A pilot pin tells the pump's air valve that a stroke is ending. It passes through the housing wall between the valve pocket, always at supply pressure, and an air chamber that is filled and vented in turn. This part guides the pin and gives its seal a surface.

- Housing bore 10 mm, 24 mm deep from the end face; a 7 mm hole continues inward.
- Steel pin, 6.4 mm, with a 4 × 1.5 mm O-ring in a groove 4 mm across at the bottom. Pin and ring enter from the inner end.
- The ring travels 8 mm, between 3 and 13 mm from the inner end.
- The end face is covered by a gasket with an 8 mm hole.
- Pressure difference up to 8 bar; unoiled air; up to 400 movements a minute.
- Two per pump, 10,000 a year.

A plain acetal bush does this: it needs no oil, and the steel pin does not score it. It is moulded as a blank and turned and bored to size, since the bore sets the O-ring's squeeze.

The bore is made 6.6 mm, and the press fit closes it by about 0.1 mm, to 6.5 mm. Over the 4 mm groove, the 1.5 mm ring then has 1.25 mm of room, a squeeze of 17%. That seals 8 bar and keeps friction low. The pin has 0.05 mm of clearance all round.

The free ring measures 7 mm across, so the inner mouth opens to 7.4 mm and narrows over 1.2 mm; a square edge would shave it. The outside is 10.1 mm for a light press fit, with a lead-in at the end that goes in first. The 24 mm length fills the housing's bore, so the gasket, whose hole is smaller than the bush, holds it in.

The part in CadQuery (millimetres):

```python
"""Pin bearing."""

import cadquery as cq

PRESS, BUSH_LEAD, SEAL_LEAD = 0.1, 0.3, (0.4, 1.2)  # the acetal bearings' interference, and lead-ins for the seat and for a seal
PIN_BUSH_D = 10
BUSH_L = 24
PIN_D = 6.4
PIN_BUSH = (PIN_BUSH_D, PIN_D + 0.2, BUSH_L)


def bearing(seat, bore, length):
    """z = 0 is its inner end, from which the pin brings its seal in."""
    r, (step, lead) = (seat + PRESS) / 2, SEAL_LEAD
    return (
        cq.Workplane("XZ")
        .polyline([(bore / 2, lead), (bore / 2 + step, 0), (r - BUSH_LEAD, 0), (r, 1), (r, length), (bore / 2, length)])
        .close()
        .revolve(360, (0, 0, 0), (0, 1, 0))
    )


result = bearing(*PIN_BUSH)
```
